A thin upright wire on our small robot collects 3 V from a screen overhead. Design its foot, which also passes up to 1.4 A to a soldered lead.

Datum: the body's back, at the centre of a blind hole in the ABS, 1.9 mm in diameter and 1.3 mm deep. The body is 6 mm wide, and its front edge is 2 mm ahead of the centre. Two open 0.6 mm holes lie 2 mm behind the centre, 0.65 mm to each side. They hold the ends of earthed wires, so stay clear of them.

The collector is 0.4 mm steel wire, standing vertical at its foot, and wants about 3 mm of depth. The screen presses its tip down with up to 0.02 N, and bends it until the tip is about 50 mm behind the foot. We make 20 robots a year, one of these on each.

The collector and its lead are both soldered on, so I turn the socket from phosphor bronze, which takes solder and carries the current. It is turned, drilled and parted off in one chucking.

The load on the glue is small, 0.02 × 50 = 1 N mm. A spigot of 1.8 × 1.2 mm fills the hole, with 0.1 mm left for glue on the diameter and under it. The 3.5 mm head rests on the back. A bigger head would reach over the earthed holes, which start 1.8 mm from the centre.

The head is 2.5 mm high, and the 0.5 mm bore runs 3 mm deep, on into the spigot, where 0.7 mm stays closed. Chamfers of 0.3 mm ease the spigot's entry and take the edge off the top.

CAD program (OpenSCAD, mm):

```openscad
// Wand socket.

$fn = 96;

GLUE_PLAY = 0.1;
SOCKET_D = 3.5;
SOCKET_H = 2.5;
SOCKET_BEVEL = 0.3;
SPIGOT_D = 1.8;
SPIGOT_L = 1.2;
SOCKET_DEPTH = 3;
WAND_D = 0.4;
WAND_HOLE = WAND_D + GLUE_PLAY;

eps = 0.01;

module socket() {
    difference() {
        rotate_extrude()
            polygon([
                [0, -SPIGOT_L],
                [SPIGOT_D / 2 - SOCKET_BEVEL, -SPIGOT_L],
                [SPIGOT_D / 2, -SPIGOT_L + SOCKET_BEVEL],
                [SPIGOT_D / 2, 0],
                [SOCKET_D / 2, 0],
                [SOCKET_D / 2, SOCKET_H - SOCKET_BEVEL],
                [SOCKET_D / 2 - SOCKET_BEVEL, SOCKET_H],
                [0, SOCKET_H]
            ]);
        translate([0, 0, SOCKET_H - SOCKET_DEPTH])
            cylinder(d = WAND_HOLE, h = SOCKET_DEPTH + eps);
    }
}

socket();
```
